- Holds the left side of a small tilting camera in a drone's nose. 10,000 a year.
- Datum: foot of the left nose standoff; x outward, y rearward, z up.
- Standoff: Ø5 aluminium, 30 mm tall, between two flat plates. The mount slides over it before the upper plate goes on.
- Camera: its side face is at x −3.5, and it tilts about a cross axis at y 14, z 16. An M2 thread, 4 mm deep, is on that axis; the screw is 6 mm long.
- Camera body: 19 mm high, from 7 mm ahead of the axis to 8 mm behind it.
- Tilt: level to 40° up, with a stop at both ends, held by the side screw's friction.
- Camera about 10 g; 4 g turns and vibration up to 360 Hz.
- −20 to 45 °C.

One piece must grip a post, clamp a camera and stop its tilt, which suits a nylon moulding.

The cheek is 3 mm thick against the camera's side, so the 6 mm screw enters its thread by 3 mm. A 2.3 mm hole lets the screw turn freely.

A single ledge stops both ends of the tilt. Its upper rear edge lies 20° ahead of straight down from the axis, halfway through the 40° range. The camera's flat underside meets that edge when level and again at 40°.

The sleeve is 7.6 mm square and as tall as the standoff, so it can't slide between the plates. Only an 18 mm land in the middle, bored 4.92 mm, grips the post. The ends are relieved to 5.3 mm or more to lead it in.

The walls are drafted 1° both ways from the cheek's outer face, where the mould parts, and cores form the sleeve's bore. The cheek also has a shallow rib and a slit.

CAD program (build123d, mm):

```python
"""Left camera mount."""

import functools
import math
from build123d import *

M2_CLEAR = 2.3
HEAD_H = 1.65
SPRING_WASHER_T = 0.6
PLATE_T = 2.5
ARM_T = 5
STANDOFF_D = 5
STANDOFF_L = 30
Z_BOTTOM = HEAD_H + SPRING_WASHER_T
Z_ARM = Z_BOTTOM + PLATE_T
Z_MIDDLE = Z_ARM + ARM_T
Z_DECK = Z_MIDDLE + PLATE_T
NOSE_POST = (13, -125)
DRAFT = 1
POST_GRIP_L, POST_RELIEF_D, POST_MOUTH_D, POST_LEAD_IN = 18, 5.3, 5.5, 0.6  # a straight land in the sleeve grips the standoff
NOSE_GRIP_D = STANDOFF_D - 0.08
CAMERA_Y = -111
CAMERA_Z = Z_DECK + 16
TILT_RANGE = 40
CAMERA_W = 19
CHEEK_T, CHEEK_BACK, CHEEK_TOP, LEDGE = 3, -104, Z_DECK + 24, (2.5, 3.5, 2)
CHEEK_RIB_Y, CHEEK_RIB, CHEEK_SLIT_Y, CHEEK_SLIT = -116.5, (1, 1.5), -118.5, (7, 1.6)
POST_SLEEVE_D, POST_SLEEVE_H, NOSE_SLEEVE_R = 7.6, STANDOFF_L, 2.4


def turned_part(profile):
    """A solid of revolution about z through (radius, z) points."""
    with BuildPart() as part:
        with BuildSketch(Plane.XZ):
            Polygon(*profile, align=None)
        revolve(axis=Axis.Z)
    return part.part


def sleeve_bore(grip):
    """At each end a drafted relief and a cone lead the standoff into the land."""
    land = (POST_SLEEVE_H - POST_GRIP_L) / 2
    half = [(0, 0), (POST_MOUTH_D / 2, 0), (POST_RELIEF_D / 2, land - POST_LEAD_IN), (grip / 2, land)]
    return turned_part(half + [(r, POST_SLEEVE_H - z) for r, z in reversed(half)])


@functools.cache
def make_left_camera_mount():
    """About the foot of its standoff, and drafted both ways from the cheek's outer face. The ledge under the camera stops the tilt at both ends."""
    inside, y, z = CAMERA_W / 2 - NOSE_POST[0], CAMERA_Y - NOSE_POST[1], CAMERA_Z - Z_DECK
    outside, back, top = inside + CHEEK_T, CHEEK_BACK - NOSE_POST[1], CHEEK_TOP - Z_DECK
    ledge, half, slope = y - CAMERA_W / 2 * math.tan(math.radians(TILT_RANGE / 2)), POST_SLEEVE_D / 2, math.tan(math.radians(DRAFT))
    with BuildPart() as mount:
        with BuildSketch(Plane.YZ.offset(outside)):
            Polygon((1, 0), (back - 3, 0), (back, 4), (back, top - 3), (back - 3, top), (y - 6, top), (y - 9, top - 3), (1, top - 3), align=None)
        extrude(amount=-CHEEK_T, taper=DRAFT)
        with BuildSketch():
            side = [(x, half - abs(x - outside) * slope) for x in (half, outside, -half)]
            Polygon(*side, *[(x, -v) for x, v in reversed(side)], align=None)
            fillet([v for v in vertices() if abs(v.X) > half - 0.1], NOSE_SLEEVE_R)
        extrude(amount=POST_SLEEVE_H)
        with BuildSketch(Plane.YZ.offset(outside)), Locations((CHEEK_RIB_Y - NOSE_POST[1], 0)):
            Rectangle(CHEEK_RIB[1], top - 3, align=(Align.CENTER, Align.MIN))
        extrude(amount=CHEEK_RIB[0], taper=DRAFT)
        with BuildSketch(Plane.YZ.offset(inside)), Locations((ledge, z - CAMERA_W / 2)):
            Rectangle(*LEDGE[1:], align=Align.MAX)
        extrude(amount=-LEDGE[0], taper=DRAFT)
        with BuildSketch(Plane.YZ.offset(outside)):
            with Locations((CHEEK_SLIT_Y - NOSE_POST[1], z - 2)):
                SlotOverall(*CHEEK_SLIT, rotation=90)
            with Locations((y, z)):
                Circle(M2_CLEAR / 2)
        extrude(amount=-CHEEK_T, taper=-DRAFT, mode=Mode.SUBTRACT)
        add(sleeve_bore(NOSE_GRIP_D), mode=Mode.SUBTRACT)
    return mount.part


result = make_left_camera_mount()
```
